Stiffener for the inside of a rover's wheel-bay wall.

- The wall is upright 3 mm S355 sheet, and openings may be cut in it. Heights count from the ground.
- Frame rails back the wall below 140 mm and above 305 mm. Between them it is bare.
- A 5 mm plate lies on the lower rail, so nothing may stand below 145 mm.
- Outside, suspension brackets 36 mm wide are welded on, centred 270 mm high. Each pushes or pulls the wall with up to 750 N.
- Damper ears, 4 mm thick, are welded on too. Each can pull the wall outward with up to 2.8 kN, 287 mm high.
- A gear case stands 37 mm inside the wall, its screw heads 31 mm.
- On the rear walls, a bearing flange lies on the inner face, from 167 to 253 mm high. Its edge is 3 mm from the middle of the nearest damper ear's thickness, and it must be free to shift 2 mm each way until its shaft has centred it.
- On the front walls, a fabric gaiter's flange is glued to the inner face. Its edge comes within 2 mm of the middle of a suspension bracket.
- The stiffener must find its place on the wall without measuring.
- Damp and mud, as for the wall.
- 280 a year.

The wall spans 165 mm between the rails. With 750 N at 270 mm height, the moment is 750 x 130 x 35 / 165 = 21 N m. A strip of bare 3 mm wall as wide as the bracket would see about 380 MPa, more than S355 bears.

A flat rib on edge solves this. At 3 x 24 mm its own section modulus is 288 mm³, so it sees 72 MPa even without the wall's help. Behind a damper ear, 2,800 x 147 x 18 / 165 = 45 N m gives about 156 MPa. The depth of 24 mm leaves 7 mm to the gear case's screw heads. At 3 mm thick, the rib nearest the bearing flange clears it by 1.5 mm, which is less than the 2 mm that the flange may shift. This rib's slot in the wall must move 1 mm away from the flange, which leaves 2.5 mm. That is still too little for a weld bead as well, so beside the flange, that rib is welded on its far side only. The rib next to the gaiter clears its flange by 0.5 mm, and is welded in the same way there.

It is laser-cut from S355, which welds to the wall without trouble. It runs from 147 to 303 mm high, 2 mm clear of the plate below and of the rail above. A tab, 40 mm long, drops into a slot in the wall and sets both height and position for welding. The tab stands out 2.5 mm, so it stays below the wall's outer face. The two free corners are rounded to 10 mm.

The part in CadQuery (millimetres):

```python
"""Wall rib, drawn lying flat: y is the height above the ground, and x = 0 is the wall's inner face."""

import cadquery as cq

WALL_T = 3
TAB_L = WALL_T - 0.5
RIB_TAB = (205, 245)
RIB_T, RIB_DEEP, RIB_Z = 3, 24, (147, 303)  # inside the walls, behind the damper ears and the suspension brackets


def tab(x, low, high):
    """Corners of a tab on the edge at x, from its upper end."""
    return [(x, high), (x - TAB_L, high), (x - TAB_L, low), (x, low)]


low, high = RIB_Z

result = (
    cq.Workplane("XY")
    .polyline([(0, low), (RIB_DEEP, low), (RIB_DEEP, high), (0, high), *tab(0, *RIB_TAB)])
    .close()
    .extrude(RIB_T / 2, both=True)
    .edges("|Z")
    .edges(">X")
    .fillet(10)
)
```
